Two hydraulic cylinders in a grapple's lower frame push towards each other, each against an upright web. Something must carry that push from web to web. Datum: midway between the webs, at the height of the cylinder pins.

- The webs' facing sides are at x = ±130, and their lower edges are 44 mm below the pins. Their upper edges are welded to a 30 mm steel disc, whose underside is 91 mm above the pins.
- On the far side of each web, two lugs bring in the force at y = 57 to 82, on both sides of the middle.
- Push: up to 142 kN from each side, both at once. When the cylinders draw in, they pull instead, with up to 89 kN each.
- Above hangs an oil union, down to 31 mm over the pin height. Its hose nuts, at x = ±22 and out to y = ±73, are tightened from below.
- Mud and water reach it.
- Annual need: 150.

The greatest load is compression, but the direct path lies under hose nuts that need a spanner. A flat plate with a waist does both jobs. It is laser cut from 25 mm S355.

It is 260 mm long to fill the gap between the webs. Each end is 164 mm wide, which reaches the outer faces of the lugs at y = ±82. Seen from above, the push therefore passes straight through the web. Seen from the side, the plate lies 9 to 34 mm below the pins, so its middle is 21.5 mm under the push. The disc holds the webs upright against that offset: reckoned about its underside, the plate takes 142 kN × 91 / 112.5 = 115 kN and the disc the other 27 kN. So little bending reaches the plate.

Fillet welds of 10 mm, above and below, join each end to its web. They carry the pull at 89 kN / (2 × 164 × 7 mm²) = 39 MPa.

In the middle the plate narrows to 64 mm. Its edge lies at y = ±32 there, so the nuts further out are free from below. Even with the whole push, the waist carries only 142 kN / (64 × 25 mm²) = 89 MPa, about a quarter of yield. Radii of 40 mm lead into it. At 260 mm long and 25 mm thick the plate is too stocky to buckle at that stress.

The model, in CadQuery:

```python
"""Frame brace. Joins the webs in line with the lugs, so that the cylinders push against each other. Its waist lets a spanner by. The underside is on z = 0, which is 34 mm below the cylinder pins."""

import cadquery as cq

CHEEK_T = 25
WEB_X = 150
WEB_T = 20
BRACE_T = 25
BRACE_WAIST = (55, 32)
EYE_W = 110
LUG_Y = EYE_W / 2 + 2


def both_sides(*corners):
    """The corners and their mirror images, once round."""
    return [*corners, *[(-c[0], c[1]) for c in corners[::-1]]]


end, side, (x, y) = WEB_X - WEB_T, LUG_Y + CHEEK_T, BRACE_WAIST

result = (
    cq.Workplane("XY")
    .polyline(both_sides((x, -y), (end - 15, -side), (end, -side), (end, side), (end - 15, side), (x, y)))
    .close()
    .extrude(BRACE_T)
    .edges("|Z")
    .filter(lambda e: abs(abs(e.Center().x) - x) < 0.1)
    .fillet(40)
    .edges("|Z")
    .filter(lambda e: abs(abs(e.Center().x) - (end - 15)) < 0.1)
    .fillet(10)
)
```
